Water enters a small ducted thruster over the nose of its motor housing, and this part is that nose: it must lead the flow in smoothly, cover the shaft's end and come off for service. The housing's rim is 33.6 mm across outside and 29.6 mm inside, and two 5 mm posts stand in it 10 mm either side of the axis, their ends 13.8 mm below the rim, with pilot holes for 2.2 mm thread-forming screws whose heads are 4.2 mm across. The inside is flooded through holes in the housing's floor, so the part sees only flow and knocks; four of a vehicle's six thrusters stand nose up, so the air inside must get out at the top; 18,000 are needed a year.

With water on both sides there is no pressure to hold, so a thin hollow moulding in glass-filled nylon does the job. The outside starts flush with the 33.6 mm rim and closes over 24 mm in a smooth ogive, ending at a vent 4 mm across. A 2.5 mm lip drops into the housing and centres the cap, with about 0.1 mm all round.

The posts end 13.8 mm below the rim, so two tubes reach down 14 mm from the cap's shoulder to meet them. That leaves 0.2 mm open at the rim, and the screws clamp on the posts. Each has a 2 mm floor for the screw's head to clamp. The wells above are 4.7 mm wide at the head and widen outward, so the screws sit below the surface and the mould can pull straight. Cavity and core open along the axis, and no slide is needed.

Nose up, a closed cap would trap up to about 8 cm³ of air, whose lift dwindles as the vehicle dives. The vent, a 4 mm hole on the axis through the tip, lets it out at the top. It is wider than the ogive's 3 mm flat end, so that no sliver of that is left round it. A pin in the mould forms it along the same pull.

The model, in CadQuery:

```python
"""Pod cap, the nose of the motor housing. z runs along the shaft from the duct's outlet to the tip; the cap's shoulder is at z = 82, the housing's rim at 81.8."""

import math
import cadquery as cq

SIDES = (1, -1)  # the two screws, either side of the axis
DRAFT = 1.0
POD_Z = (35, 82)
POD_R = (17.4, 16.8)
POD_WALL = 2.1
CAP_OGIVE = [(POD_R[1], POD_Z[1]), (15.7, 89), (12.4, 97), (7, 103.3), (1.5, 106)]
CAP_SCREW_Y, CAP_BOSS_Z, CAP_FLOOR = 10, 68, 2
CAP_VENT_D = 4  # lets the air out at the tip, whose 3 mm flat it takes away


def tan(angle):
    return math.tan(math.radians(angle))


def peg(d, z0, z1, points=((0, 0),), draft=DRAFT):
    """A round pin at each point, d across at z0, that narrows towards z1 (or widens, if the draft is negative)."""
    high = z1 - z0
    pin = cq.Solid.makeCone(d / 2, d / 2 - high * tan(draft), high)
    return (
        cq.Workplane("XY", origin=(0, 0, z0))
        .pushPoints(points)
        .eachpoint(lambda loc: pin.moved(loc), useLocalCoordinates=True)
    )


def spun(line, close):
    """A body of revolution whose outline is a smooth line of (radius, z), closed through the given corners."""
    return (
        cq.Workplane("XZ")
        .spline(line)
        .polyline(close, includeCurrent=True)
        .close()
        .revolve(360, (0, 0, 0), (0, 1, 0))
    )


z0, tip, lip = POD_Z[1], CAP_OGIVE[-1][1], POD_R[1] - POD_WALL
screws = [(0, s * CAP_SCREW_Y) for s in SIDES]

outside = spun(CAP_OGIVE, [(0, tip), (0, z0 - 2.5), (lip - 0.1, z0 - 2.5), (lip, z0)])
room = spun(
    [(lip - 1.7, z0 + 5), (11.9, 93), (8.8, 98.8), (5.4, 102), (1.5, tip - 2)],
    [(0, tip - 2), (0, z0 - 3), (lip - 1.5, z0 - 3)],
)
screw_holes = (
    cq.Workplane("XY", origin=(0, 0, CAP_BOSS_Z))
    .pushPoints(screws)
    .circle(2.4 / 2)
    .extrude(3)
)

result = (
    outside.cut(room.cut(peg(7.4, CAP_BOSS_Z, tip, screws, -0.7)))
    .union(peg(7.4, CAP_BOSS_Z, z0, screws, -0.7))
    .cut(peg(4.7, CAP_BOSS_Z + CAP_FLOOR, tip, screws, -0.6))
    .cut(screw_holes)
    .cut(peg(CAP_VENT_D, tip - 3, tip + 1))
)
```
